- Carries a belt's guide wheel in an underwater robot and sets the belt's tension.
- Datum: back face of a plastic plate; z runs outward along the pin's seat.
- Plate: 10.1 mm bore up to z = 11.45; its last 3 mm is a twelve-point socket for an 11 mm hexagon.
- Guide wheel: 10.2 mm bore, 18 mm long, runs between z = 11.75 and 29.75.
- Cover: a socket that narrows from 7.4 to 7.2 mm, in line with the bore, from z = 30.15 to 37.5.
- The wheel's centre must shift by 3 mm in all, set from outside with a hand key before the cover goes on, and stay set.
- Belt load on the wheel: up to 200 N.
- Flooded, chlorinated water.
- 80,000 a year.

An eccentric gives the shift with a single part. The journal is 10 mm across and thrown 1.5 mm off the seat's axis, so half a turn moves the wheel by 3 mm. An 11 mm hexagon locks in the twelve-point socket every 30 degrees: draw the pin out 3 mm, turn it with a 4 mm key, push it home.

The end stub is 6.9 mm, because a 7 mm circle is the largest that stays inside the thrown journal; the wheel can then slip over it. Turning such a shape 80,000 times a year costs too much, so it is metal injection moulded in 316, for the chlorine. A tapered hole from the foot evens out the thick sections. It leaves 0.9 mm at the journal's thinnest side. As a cantilever with 200 N at 9.3 mm, counting only the 7 mm tube round the hole, that gives about 80 MPa.

CAD program (CadQuery, mm):

```python
"""Guide pin. z runs outward along the seat, and the plate's back face, the brief's z = 0, lies at z = 160 here; the journal is thrown toward +x."""

import math
import cadquery as cq

WALL = 2.5
FINE_DRAFT = 0.6
PLAY = 0.3  # between mouldings
PLATE_X = 160
LOWER_FACE_X = 200
BEARING_W = 7
PULLEY_FACE_Z = 5.5
PULLEY_L = 22
PULLEY_X = PLATE_X + BEARING_W
BELT_X = PULLEY_X + (PULLEY_FACE_Z + PULLEY_L) / 2
GUIDE_L = 18
GUIDE_PIN_D, GUIDE_STUB_D, GUIDE_THROW, GUIDE_HEX_AF, GUIDE_HEX_L, KEY_AF = 10, 7, 1.5, 11, 3, 4
GUIDE_FROM, GUIDE_TO = BELT_X - GUIDE_L / 2 - PLAY, BELT_X + GUIDE_L / 2 + PLAY

end = LOWER_FACE_X - WALL - PLAY

shank = (
    cq.Workplane("XY", origin=(0, 0, PLATE_X))
    .circle(GUIDE_PIN_D / 2)
    .extrude(GUIDE_FROM - PLATE_X)
    .faces("<Z")
    .chamfer(0.5)
)
collar = (
    cq.Workplane("XY", origin=(0, 0, GUIDE_FROM - GUIDE_HEX_L))
    .polygon(6, 2 * GUIDE_HEX_AF / math.sqrt(3))
    .extrude(GUIDE_HEX_L)
)
journal = (
    cq.Workplane("XY", origin=(GUIDE_THROW, 0, GUIDE_FROM))
    .circle(GUIDE_PIN_D / 2)
    .extrude(GUIDE_TO - GUIDE_FROM)
)
stub = (
    cq.Workplane("XY", origin=(0, 0, GUIDE_TO))
    .circle(GUIDE_STUB_D / 2 - 0.05)
    .extrude(end - GUIDE_TO)
    .faces(">Z")
    .chamfer(0.4)
)
key = (
    cq.Workplane("XY", origin=(0, 0, end))
    .polygon(6, 2 * (KEY_AF + 0.2) / math.sqrt(3))
    .extrude(GUIDE_TO - 3 - end, taper=FINE_DRAFT)
)
core = (
    cq.Workplane("XY", origin=(0, 0, PLATE_X))
    .circle(6 / 2)
    .extrude(GUIDE_TO - 5.5 - PLATE_X, taper=2)
)

guide_pin = (
    shank.union(collar)
    .union(journal)
    .union(stub)
    .cut(key)
    .cut(core)  # cored out for even walls
)

result = guide_pin
```
